This part closes the inboard side of a wheel's hub motor on an outdoor robot and carries one of the wheel's two bearings. It turns with the wheel round a fixed axle. Positions run along the axle from the tyre's middle, inboard negative.

- Hub: aluminium, 112 mm outside, bore 98 mm, mouth at −34; six M3 threads on a 105 mm circle in its rim.
- Bearing 20 × 37 × 9, from −46 to −37. Its outer ring turns with this part and must not creep, up to 85 °C.
- Lip seal 20 × 35 × 7, from −56 to −49.
- A standing arm begins at −60.
- Inside, motor terminals reach −31 and windings reach 40.5 mm from the axis.
- Load: 260 N on the bearing in a jolt.
- Hose water must not enter at the hub's mouth.
- 400 a year.

Bearing, seal and hub must share one axis, so I turn the cover from 6061 bar: spigot and bearing seat in one chucking, then the outer face and seal seat.

The spigot is 97.96 mm across for the 98 mm bore. It carries a groove 2.2 wide and 1.2 deep for a 1.5 mm O-ring, which the hub squeezes by about 19 %.

The bearing seat is 0.03 mm under the ring. From 20 to 85 °C aluminium outgrows steel by 37 × 11.6e-6 × 65 = 0.028 mm, so the ring only just stays tight; retaining compound secures it as well. A 3 mm shoulder parts bearing and seal.

The disc is 5 mm thick, and its inner face at −37 leaves 6 mm to the terminals. The boss ends at −57, 3 mm short of the arm. Six 3.4 mm holes take the screws.

The part in FreeCAD (millimetres):

```python
"""Hub cover."""

import math
import FreeCAD as App
import Part
from FreeCAD import Vector


def circle(d, count, start=0):
    return [(d / 2 * math.cos(math.radians(start + 360 * k / count)), d / 2 * math.sin(math.radians(start + 360 * k / count))) for k in range(count)]


CLEAR = {2: 2.4, 3: 3.4, 4: 4.5, 5: 5.5, 6: 6.6, 8: 9}
LEAD_IN = 0.5
HUB_TIGHT = 0.03
HUB_D = 112
HUB_BORE = 98
HUB_MOUTH = -34
INNER_BEARING_Z = -46
HUB_SEAL_Z = -56
HUB_SCREWS, COVER_FACE, COVER_BOSS_END = circle(105, 6), -40, -57
HUB_RING_Z = -31.4


def outline(points):
    """A face through corners (radius, z); a third figure is the corner's radius, or its chamfer if negative."""
    at, runs = [Vector(p[0], 0, p[1]) for p in points], []
    for k, p in enumerate(points):
        size = p[2] if len(p) > 2 else 0
        back, on = at[k - 1] - at[k], at[(k + 1) % len(at)] - at[k]
        back.normalize()
        on.normalize()
        half = back.getAngle(on) / 2
        leg = size / math.tan(half) if size > 0 else -size
        crown = None
        if size > 0:
            inward = back + on
            inward.normalize()
            crown = at[k] + inward * (size / math.sin(half) - size)
        runs.append((at[k] + back * leg, crown, at[k] + on * leg))
    edges = []
    for (start, crown, end), after in zip(runs, runs[1:] + runs[:1]):
        if crown is not None:
            edges.append(Part.Arc(start, crown, end).toShape())
        elif (end - start).Length > 1e-6:
            edges.append(Part.LineSegment(start, end).toShape())
        if (after[0] - end).Length > 1e-6:
            edges.append(Part.LineSegment(end, after[0]).toShape())
    return Part.Face(Part.Wire(edges))


def turned(profile):
    """An outline (radius, z) revolved about z."""
    return outline(profile).revolve(Vector(0, 0, 0), Vector(0, 0, 1), 360)


spigot, lip = HUB_BORE / 2 - 0.02, HUB_RING_Z + 2.9
cover = turned([(17.5, COVER_BOSS_END, -LEAD_IN), (22, COVER_BOSS_END, -1), (22, COVER_FACE - 2, 1), (45, COVER_FACE - 2), (47, COVER_FACE), (HUB_D / 2, COVER_FACE, -0.5), (HUB_D / 2, HUB_MOUTH), (spigot, HUB_MOUTH),
                (spigot, HUB_RING_Z - 1.1), (spigot - 1.2, HUB_RING_Z - 1.1), (spigot - 1.2, HUB_RING_Z + 1.1), (spigot, HUB_RING_Z + 1.1), (spigot, lip, -LEAD_IN), (44, lip), (44, INNER_BEARING_Z + 9),
                (18.5 - HUB_TIGHT / 2, INNER_BEARING_Z + 9, -LEAD_IN), (18.5 - HUB_TIGHT / 2, INNER_BEARING_Z), (16, INNER_BEARING_Z), (16, HUB_SEAL_Z + 7), (17.5, HUB_SEAL_Z + 7)])
cover = cover.cut([Part.makeCylinder(CLEAR[3] / 2, HUB_MOUTH - COVER_FACE, Vector(x, y, COVER_FACE)) for x, y in HUB_SCREWS])

result = cover
Part.show(result)
```
